- Drives the rotor gear of a toy quadcopter from a small brushed motor.
- Datum: the motor's front face, distances outward along its shaft.
- Motor shaft: 1 mm diameter, ends at 5.0. A bearing nose 2.5 mm in diameter stands out to 0.5.
- Mating gear: acetal, 73 teeth, module 0.3, 20° pressure angle, profile shift -0.3, face from 1.2 to 3.2 with 0.2 mm of float each way, axis 12.75 mm away. Its teeth are thinned by 0.05 mm; total backlash should be 0.1 mm.
- Ratio wanted: about 6:1.
- Room: 2.6 mm radius; a fixed floor at 6.2.
- Up to 1.1 mN·m at 36,000 rpm, indoors, unlubricated.
- It must reach the same depth on every motor without a gauge.
- 800,000 a year.

Twelve teeth give 73 / 12 = 6.08:1 and the required 12.75 mm centre distance. So few teeth would be undercut at 20°, so the profile is shifted by +0.3, which cancels the gear's -0.3.

The tooth load is only 1.1 mN·m / 1.8 mm = 0.6 N. A moulded PA6 pinion carries that, costs little at 800,000 a year, and runs dry on acetal better than acetal on itself.

The bore is 0.95 mm for a press on the 1 mm shaft, with a small lead-in. It is blind: a 0.6 mm cap closes the far end, so the pinion is pushed on until the cap meets the shaft's end, and its depth is then right. The teeth run from 1.1 to 3.9 mm and cover at least 1.9 mm of the gear's 2 mm face, wherever it floats. The cap clears the floor by 0.6 mm. It is also the place for the moulding gate, away from the teeth.

CAD program (FreeCAD, mm):

```python
"""Pinion. z = 0 is the outer end of its teeth, 3.9 from the motor's front face, and z rises toward the motor.

MOTOR_FACE and PINION_Z are heights in the craft; only their difference counts here.
"""

import math
import FreeCAD as App
import Part
from FreeCAD import Vector

RIB_DRAFT = 0.7  # degrees, on the cap; the bore is straight
MODULE = 0.3
PINION_TEETH = 12
SHIFT = 0.3
BACKLASH = 0.1
MOTOR_SHAFT = 1
MOTOR_SHAFT_L = 5
MOTOR_FACE = -3.8
PINION_Z, PINION_L, PINION_BORE, PINION_CAP = -7.7, 2.8, 0.95, (2.2, 0.6)  # the cap stops on the shaft's end


def slope(degrees):
    return math.tan(math.radians(degrees))


def polar(radius, degrees):
    return Vector(radius * math.cos(math.radians(degrees)), radius * math.sin(math.radians(degrees)), 0)


def pin(d, at, z0, z1):
    return Part.makeCylinder(d / 2, abs(z1 - z0), Vector(*at, min(z0, z1)))


def cone(at, z0, d0, z1, d1):
    (z0, d0), (z1, d1) = sorted([(z0, d0), (z1, d1)])
    return Part.makeCone(d0 / 2, d1 / 2, z1 - z0, Vector(*at, z0))


def peg(d, at, tip, root, draft=RIB_DRAFT):
    """A boss or core pin of diameter d at its tip."""
    return cone(at, tip, d, root, d + 2 * abs(tip - root) * slope(draft))


def teeth(count, shift):
    """Involute teeth of 20 degrees, the first on +x."""
    pitch = MODULE * count / 2
    base, root, tip = pitch * math.cos(math.radians(20)), pitch - MODULE * (1.25 - shift), pitch + MODULE * (0.95 + shift)

    def involute(r):
        a = math.acos(min(base / r, 1))
        return math.degrees(math.tan(a) - a)

    def half(r):
        thickness = MODULE * (math.pi / 2 + 2 * shift * slope(20)) - BACKLASH / 2
        return math.degrees(thickness / (2 * pitch)) + involute(pitch) - involute(r)

    low, edges = max(base, root), []
    for k in range(count):
        up, down = ([polar(r, 360 * k / count + way * half(r)) for r in (low, (low + tip) / 2, tip)] for way in (-1, 1))
        start = polar(root, 360 * k / count - half(low))
        end = polar(root, 360 * k / count + half(low))
        following = polar(root, 360 * (k + 1) / count - half(low))
        if low > root:
            edges.append(Part.LineSegment(start, up[0]).toShape())
        edges.append(Part.Arc(*up).toShape())
        edges.append(Part.LineSegment(up[2], down[2]).toShape())
        edges.append(Part.Arc(*reversed(down)).toShape())
        if low > root:
            edges.append(Part.LineSegment(down[0], end).toShape())
        edges.append(Part.LineSegment(end, following).toShape())
    return Part.Face(Part.Wire(edges))


PINION_FLOOR = MOTOR_FACE - MOTOR_SHAFT_L - PINION_Z

pinion = teeth(PINION_TEETH, SHIFT).extrude(Vector(0, 0, PINION_L))
pinion = pinion.fuse(peg(PINION_CAP[0], (0, 0), PINION_FLOOR - PINION_CAP[1], 0)).removeSplitter()
pinion = pinion.cut(pin(PINION_BORE, (0, 0), PINION_FLOOR, PINION_L))
pinion = pinion.cut(cone((0, 0), PINION_L - 0.2, PINION_BORE, PINION_L, MOTOR_SHAFT + 0.2))

result = pinion
Part.show(result)
```
